- Visible half of a toy tiger's front left leg, styled as an astronaut's boot with cuff, toe cap and welt.
- Datum: hip axis and the leg's seam plane; x to the tail, z up, depth outward from the seam.
- Inner half: two 2.3 × 8 tapping screws come through it at (−30, −27.5) and (−7.5, −13.5), heads seated 2.7 mm behind the seam. It has 4.8 mm nests there, 1.2 deep.
- Hip cap: a 20.6 mm disc whose underside sits at depth 10. Its two hooks, on a 12.9 mm circle, catch 6.15 mm under it with 0.5 mm barbs.
- Ankle cap: a 7.8 mm disc with a 1.4 mm notch and a 2.9 mm peg, at (−15, −28), depth 10.4. It is cemented.
- Sole: through (−12, −42.3), tilted 20° toe up.
- Carries up to 4 N on the floor; gets dropped.
- 200,000 a year.

This half carries the looks and two caps; the load on the floor is small. Injection-moulded ABS with a 1.5 mm wall is stiff enough, takes tapping screws and can be cemented. Drawing it sideways lets toe cap and welt, raised 0.6 mm, and the cuff, whose rolled edge stands 1.3 mm proud, come straight out of the mould.

The two screw bosses are 4.6 mm across and stand 1.2 mm past the seam, into the nests opposite, so they line up the halves before the screws go in. Each screw then bites over 6.5 mm, point included.

At the hip a 20.9 mm recess, 1.1 mm deep, takes the cap's rim. Under it runs a sleeve of 13 mm bore, 6 mm long. Its open inner end is what the hooks snap behind, with 0.15 mm to spare. The bore widens outward by 1° a side, to release its core and guide the hooks in.

The ankle seat is 8 mm across with a key for the notch, so the cap goes in only one way.

CAD program (CadQuery, mm):

```python
"""Front leg outer left."""

import math
import cadquery as cq


def sin(degrees):
    return math.sin(math.radians(degrees))


def cos(degrees):
    return math.cos(math.radians(degrees))


def tan(degrees):
    return math.tan(math.radians(degrees))


def leaning(at, angle):
    """A plane at (x, z) on the leg's seam, whose normal leans from upright toward the tail."""
    return cq.Plane(origin=(at[0], 0, at[1]), xDir=(cos(angle), 0, -sin(angle)), normal=(sin(angle), 0, cos(angle)))


WALL = 1.5
DRAFT, BORE_DRAFT, SKIN_DRAFT = 0.7, 0.55, 1.5
RELIEF = 0.6
PILOT_D = 1.8
PILOT_DEPTH = 16
BOSS_D = 4.6
SPIGOT = 1.2
HIP_R = 16.5  # height of the leg's rounded top; low enough to clear the torso when the walking crank lifts the hip
LEG = dict(
    rows=[(-14, 8.5, 15.5, -9, 12, 2.7, 2.7, 0.5), (-17.7, 1, 8.5, -16, 11.7, 2.6, 2.6, 0.5), (-19.3, -7, 1.2, -21.8, 10.6, 2.5, 2.5, 0.5), (-22, -12.5, -4.3, -27.2, 10, 2.4, 2.4, 0.5), (-26.3, -17.5, -7.5, -31, 10.4, 2.4, 2.4, 0.5),
          (-33, -18.6, -9, -33.5, 11.2, 2.4, 2.4, 0.5), (-39.3, -22.2, -10.5, -36.5, 12, 2.4, 2.4, 0.5), (-43.2, -27.8, -11.8, -39.5, 12.3, 2.4, 2.4, 0.5), (-45.2, -34.5, -13.3, -44.5, 12.4, 2.4, 2.4, 0.5)],
    sole=((-12, -42.3), 19.9), ankle=(-15, -28, 10.4, 40), screws=[(-30, -27.5), (-7.5, -13.5)],
    cuff=[(-24.5, -9), (-23.3, -16), (-20.5, -22), (-15, -27), (-4, -32)], toe=[(-32.3, -13), (-50, -13), (-50, -40), (-37.5, -40)], heel=[(-17.5, -35), (-22, -44), (-7, -47), (-7, -37.5)])
CUFF_WIDTH, CUFF_BEAD_D, SOLE_WELT, SOLE_CAMBER, TOE_HALF, TOE_STEP = 1.6, 2.6, 2.2, 3, 4.5, (0.7, 0.4)  # the middle toe stands as a flat step
HIP_CAP_D = 20.6
HIP_SEAT = 10
HIP_PLUG_D = 13
HIP_SLEEVE = 6
ANKLE_CAP_D, ANKLE_RING_D, ANKLE_PEG_D, ANKLE_KEY = 7.8, 11.5, 3, (1.4, 2.6)


def profile(points):
    """A closed outline in the side plane through (x, z) or (x, z, corner radius)."""
    spots = [cq.Vector(p[0], 0, p[1]) for p in points]
    wire = cq.Wire.makePolygon(spots, close=True)
    for spot, p in zip(spots, points):
        if len(p) > 2:
            corner = min(wire.Vertices(), key=lambda v: (v.Center() - spot).Length)
            wire = wire.fillet2D(p[2], [corner])
    return wire


def inset(points, by):
    """An anticlockwise outline moved inward."""
    out = []
    for a, p, b in zip(points[-1:] + points[:-1], points, points[1:] + points[:1]):
        u, v = cq.Vector(p[0] - a[0], p[1] - a[1]).normalized(), cq.Vector(b[0] - p[0], b[1] - p[1]).normalized()
        step = (u + v) * (by / (1 + u.dot(v)))
        out.append((p[0] - step.y, p[1] + step.x))
    return out


def prism(points, near, far, draft=DRAFT):
    """An anticlockwise side outline drawn toward -y from depth near to depth far; it narrows by the draft."""
    return (
        cq.Workplane("XZ", origin=(0, -near, 0))
        .polyline(points).close()
        .workplane(offset=far - near)
        .polyline(inset(points, (far - near) * tan(draft))).close()
        .loft(ruled=True)
    )


def block(x0, x1, y0, y1, z0, z1):
    return cq.Solid.makeBox(x1 - x0, y1 - y0, z1 - z0, cq.Vector(x0, y0, z0))


def band(points, width, near=-3.0, far=60.0):
    """A curved strip on the side plane, drawn through the piece: a raised seam."""
    line = cq.Edge.makeSpline([cq.Vector(x, -near, z) for x, z in points])
    rails = [[line.positionAt(k / 12) + line.tangentAt(k / 12).cross(cq.Vector(0, way * width / 2, 0)) for k in range(13)] for way in (1, -1)]
    edges = [*(cq.Edge.makeSpline(r) for r in rails), *(cq.Edge.makeLine(rails[0][k], rails[1][k]) for k in (0, -1))]
    return cq.Solid.extrudeLinear(cq.Wire.assembleEdges(edges), [], cq.Vector(0, near - far, 0))


def peg(at, d, near, far, draft=DRAFT):
    """A round post or hole at (x, z) from depth near, where it is d across, to depth far; it narrows by the draft."""
    plane, length = cq.Plane(origin=(at[0], -near, at[1]), xDir=(1, 0, 0), normal=(0, -1, 0)), far - near
    return cq.Solid.makeCone(d / 2, d / 2 - length * tan(draft), length).moved(plane.location)


def turned(points, plane):
    """(radius, height) or (radius, height, corner radius) revolved about the plane's normal."""
    return cq.Solid.revolve(profile(points), [], 360, cq.Vector(0, 0, 0), cq.Vector(0, 0, 1)).moved(plane.location)


def beyond(plane, level=0.0, draft=1.0):
    """All that lies above a leaning plane; its face falls away from the middle by the draft."""
    return block(-90, 90, -70, 10, 0, 90).moved(plane.location * cq.Location((0, 0, level), (1, 0, 0), draft))


def arch(row, below):
    """One section of a pillow: a superellipse over the line from (x0, z0) to (x1, z1)."""
    x0, z0, x1, z1, high, full0, full1, crest = row
    a, b, up = cq.Vector(x0, below, z0), cq.Vector(x1, below, z1), cq.Vector(0, -high - below, 0)
    top, lean = a + (b - a) * crest, (b - a).normalized() * (up.Length * tan(SKIN_DRAFT))
    fine = []
    for k in range(401):
        end, inward, full = (a, lean, full0) if k <= 200 else (b, lean * -1, full1)
        rise, run = (abs(f(k * 0.45)) ** (2 / full) for f in (sin, cos))
        fine.append(top + (end + inward * rise - top) * run + up * rise)
    fine[0], fine[-1] = a, b
    run = [0]
    for p, q in zip(fine, fine[1:]):
        run.append(run[-1] + (q - p).Length)
    points = [a]
    for k in range(1, 14):
        s = run[-1] * k / 14
        i = sum(r <= s for r in run) - 1
        points.append(fine[i] + (fine[i + 1] - fine[i]) * ((s - run[i]) / (run[i + 1] - run[i])))
    points.append(b)
    ways = [(lean + up * way).normalized() * (run[-1] / 14) for way in (1, -1)]
    return cq.Wire.assembleEdges([cq.Edge.makeSpline(points, tangents=ways, parameters=list(range(15)), scale=False), cq.Edge.makeLine(b, a)])


def even(rows, count):
    """Rows at even steps, on curves that pass through the given ones and never overshoot them."""
    steps = [math.hypot((math.dist(a[:2], b[:2]) + math.dist(a[2:4], b[2:4])) / 2, (b[4] - a[4]) / 2) for a, b in zip(rows, rows[1:])]
    rates = [[(v - u) / h for u, v in zip(a, b)] for a, b, h in zip(rows, rows[1:], steps)]
    slopes = [rates[0], *([2 * p * q / (p + q) if p * q > 0 else 0 for p, q in zip(a, b)] for a, b in zip(rates, rates[1:])), rates[-1]]
    out = []
    for i in range(count):
        s, k = i * sum(steps) / (count - 1), 0
        while k < len(steps) - 1 and s > steps[k]:
            s, k = s - steps[k], k + 1
        t, h = s / steps[k], steps[k]
        out.append([(1 + 2 * t) * (1 - t) ** 2 * a + t * (1 - t) ** 2 * h * p + t * t * (3 - 2 * t) * b + t * t * (t - 1) * h * q for a, b, p, q in zip(rows[k], rows[k + 1], slopes[k], slopes[k + 1])])
    return out


def pillow(rows, dome, grow=0.0, count=26):
    """Half a sculpted body, rising toward -y from the side plane. Each row is a section: its two ends (x, z, x, z), its height,
    the fullness of each flank and the place of its crest. A dome of that depth closes it before the first row; grow moves the skin outward."""
    grown = []
    for k, row in enumerate(rows):
        before, after = rows[max(k - 1, 0)], rows[min(k + 1, len(rows) - 1)]
        ends = []
        for i in (0, 2):
            way = sum((cq.Vector(q[i] - p[i], q[i + 1] - p[i + 1]).normalized() for p, q in ((before, row), (row, after)) if p is not q), cq.Vector(0, 0, 0)).normalized()
            out = cq.Vector(row[i] - row[2 - i], row[i + 1] - row[3 - i]).normalized()
            normal = cq.Vector(-way.y, way.x) * math.copysign(1, way.x * out.y - way.y * out.x)
            step = out * (grow / out.dot(normal)) if k in (0, len(rows) - 1) else normal * grow
            ends += [row[i] + step.x, row[i + 1] + step.y]
        grown.append((*ends, row[4] + grow, *row[5:]))
    x0, z0, x1, z1, high, full0, full1, crest = grown[0]
    a, b = cq.Vector(x0, z0), cq.Vector(x1, z1)
    middle, out = a + (b - a) * crest, cq.Vector(z0 - z1, x1 - x0).normalized()
    out = out * math.copysign(dome + grow, out.dot(cq.Vector(x0 - grown[1][0], z0 - grown[1][1])))
    full, cap = min(full0, full1), []
    for turn in (9 * max(k, 0.35) for k in range(10)):
        wide, ahead = sin(turn), cos(turn)
        p, q = (middle + (e - middle) * wide + out * ahead for e in (a, b))
        cap.append((p.x, p.y, q.x, q.y, high * (1 - cos(turn) ** full) ** (1 / full), *(2 + (f - 2) * wide**2 for f in (full0, full1)), crest))
    return cq.Solid.makeLoft([arch(row, 0.4) for row in even(cap + grown, count)])


def rod(d, start, end, plane, draft=0.0):
    """A cylinder along the plane's normal, d across at start; it narrows by the draft."""
    return turned([(0, start), (d / 2, start), (d / 2 - abs(end - start) * tan(draft), end), (0, end)], plane)


def depth_of(shape, at):
    """How far a half body reaches from the seam at (x, z)."""
    line = cq.Edge.makeLine(cq.Vector(at[0], 1, at[1]), cq.Vector(at[0], -40, at[1]))
    return max(-v.Center().y for v in line.intersect(shape.val()).Vertices())


def screw_boss(at, room, joint=-SPIGOT):
    """The boss that takes a screw's thread, and its pilot hole."""
    wall = depth_of(room, at)
    return peg(at, BOSS_D, joint, wall + 8, -DRAFT), peg(at, PILOT_D + 0.03, joint - 0.5, min(wall - 1.2, joint + PILOT_DEPTH), BORE_DRAFT)


def sole_plane():
    at, tilt = LEG["sole"]
    return leaning(at, 180 + tilt)


def leg_form(grow=0.0):
    """Half a leg."""
    return cq.Workplane(obj=pillow(LEG["rows"], HIP_R, grow, 28)).cut(beyond(sole_plane(), min(grow, 0), SOLE_CAMBER))


def ankle_plane():
    x, z, depth, turn = LEG["ankle"]
    return cq.Plane(origin=(x, -depth, z), xDir=(cos(turn), 0, sin(turn)), normal=(0, -1, 0))


def cuff_bead(form):
    """The boot's rolled edge, from the instep to the ankle ring."""
    line, far_line = (cq.Edge.makeSpline([cq.Vector(x, y, z) for x, z in LEG["cuff"]]) for y in (1, -19))
    ankle = LEG["ankle"][:2]
    section = max(cq.Face.makeRuledSurface(line, far_line).intersect(form.val()).clean().Edges(), key=lambda e: e.Length())
    points = [section.positionAt(k / 60) for k in range(61)]
    if points[0].x > points[-1].x:
        points.reverse()
    last = next(k for k, p in enumerate(points) if math.dist((p.x, p.z), ankle) < ANKLE_RING_D / 2 - 0.7)
    path = cq.Edge.makeSpline([points[0] + cq.Vector(0, 1, 0), *(points[round(last * k / 5)] for k in range(1, 6))])
    start, ahead = path.positionAt(0), path.tangentAt(0)
    inward = line.tangentAt(0).cross(ahead).cross(ahead)
    circle = cq.Workplane(cq.Plane(origin=start, xDir=inward * -1, normal=ahead)).circle(CUFF_BEAD_D / 2).val()
    return cq.Solid.sweep(circle, [], path)


def leg_outside():
    """Half a leg with its cuff, toe cap, heel, welt and ankle ring."""
    form, skin, sole = leg_form(), leg_form(RELIEF), sole_plane()
    welt = block(-50, 50, -30, 3, -SOLE_WELT, 2).moved(sole.location)
    trim = [band(LEG["cuff"], CUFF_WIDTH), prism(LEG["toe"], -3, 30, 2).val(), prism(LEG["heel"], -3, 30, 2).val()]
    ring = turned([(0, -5.5), (ANKLE_RING_D / 2 + 0.4, -5.5), (ANKLE_RING_D / 2, 0.8, 0.7), (0, 0.8)], ankle_plane())
    ahead, up = TOE_STEP
    toes = skin.translate(sole.xDir * ahead - sole.zDir * up).intersect(prism(inset(LEG["toe"], 3), -3, TOE_HALF, 4))
    return (
        form
        .union(skin.intersect(cq.Workplane(obj=welt.fuse(*trim))))
        .union(toes)
        .union(cuff_bead(form))
        .union(cq.Workplane(obj=ring).intersect(leg_form(3)))
        .intersect(block(-150, 150, -100, 0, -150, 150))
    )


def ankle_blank(play, height):
    width, length = ANKLE_KEY
    key = block(ANKLE_CAP_D / 2 - length + play, 9, -width / 2 + play, width / 2 - play, -1, 9)
    return cq.Workplane(obj=rod(ANKLE_CAP_D + 2 * play, 0, height, cq.Plane.named("XY"))).cut(key)


def outer_leg():
    room, ankle = leg_form(-WALL), ankle_plane()
    bosses = [screw_boss(at, room) for at in LEG["screws"]]
    hollow = (
        room
        .cut(peg((0, 0), HIP_CAP_D + 2.6, HIP_SEAT - WALL, 20, -5))
        .cut(peg((0, 0), HIP_PLUG_D + 2.4, HIP_SEAT - HIP_SLEEVE, HIP_SEAT, -SKIN_DRAFT))
        .cut(rod(ANKLE_CAP_D + 1.6, -WALL, 5, ankle, -5))
    )
    for boss, _ in bosses:
        hollow = hollow.cut(boss)
    hip = [(0, HIP_SEAT - 2), (HIP_CAP_D / 2 + 1.8, HIP_SEAT - 2), (HIP_CAP_D / 2 + 1.3, HIP_SEAT + 1.1, 0.6), (0, HIP_SEAT + 1.1)]
    shell = leg_outside().union(turned(hip, cq.Plane.named("XZ"))).cut(hollow)
    for boss, _ in bosses:
        shell = shell.union(cq.Workplane(obj=boss).intersect(block(-99, 99, -0.5, 5, -99, 99)))
    for _, pilot in bosses:
        shell = shell.cut(pilot)
    return (
        shell
        .cut(peg((0, 0), HIP_CAP_D + 0.3, HIP_SEAT, 20, -DRAFT))
        .cut(peg((0, 0), HIP_PLUG_D, HIP_SEAT - HIP_SLEEVE - 0.5, 20, -1))
        .cut(cq.Workplane(obj=ankle_blank(0.1, 4).val().moved(ankle.location)))
        .cut(rod(ANKLE_PEG_D, -3, 1, ankle))
    )


result = outer_leg()
```
